One shaft of a tray lift runs forward to the guard's frame, and this plate carries its front bearing there.

Datum: the shaft's axis.
- Two level rails lie 135 mm above and below the axis, each 80 mm wide. Grooves along their middles take M8 nuts, which slide sideways.
- Two posts between the rails stand at x = ±180 mm, also 80 mm wide.
- The bearing is a UCF210 flange unit: four M14 screws on a 111 mm square, bore 50 mm. It sits on the plate's rear side.
- The shaft ends 7.5 mm inside the plate's rear face and must turn freely.
- The bearing presses down with about 400 N.
- Fitters must be able to align the bearing with the shaft's far end.
- The air is damp. 40 are needed a year.

With 400 N on it, the plate needs a flat seat more than strength. It is 9.53 mm 6061 aluminium, laser-cut, with no machining. It weighs about 3 kg and needs no paint in damp air.

At 400 x 310 mm it laps both rails by 20 mm past their grooves, and the posts by as much past their centrelines. The frame's window is closed at the same time.

- A 94 mm hole in the middle keeps the shaft's end and the bearing's inner ring free.
- Four 16 mm holes on the 111 mm square take the bearing's M14 screws.
- Four 10 mm holes at x = ±120 mm, on the groove lines, take the M8 screws. They allow 1 mm up or down, and the nuts slide sideways. That is how the bearing is aligned before the screws are tightened.

The part in CadQuery (millimetres):

```python
"""Front plate."""

import cadquery as cq

SIDES = (-1, 1)
CLEAR = {5: 5.5, 6: 6.6, 8: 9, 12: 13.5, 14: 16, 16: 17.5}
PLATE_T = 9.53
WINDOW_BAY = 270
STUB_X = 180
FRONT_PLATE, FRONT_PLATE_SCREW_X = (2 * STUB_X + 40, WINDOW_BAY + 40), 120
UCF_HOLES = 111


def corners(x, y):
    return [(i * x, j * y) for i in SIDES for j in SIDES]


UCF_POINTS = corners(UCF_HOLES / 2, UCF_HOLES / 2)

plate = (
    cq.Workplane("XY")
    .box(*FRONT_PLATE, PLATE_T, centered=(True, True, False))
    .edges("|Z")
    .fillet(10)
    .faces(">Z")
    .workplane(origin=(0, 0, 0))
    .hole(2 * 47)
    .pushPoints(corners(FRONT_PLATE_SCREW_X, WINDOW_BAY / 2))
    .hole(10)
    .pushPoints(UCF_POINTS)
    .hole(CLEAR[14])
)

result = plate
```
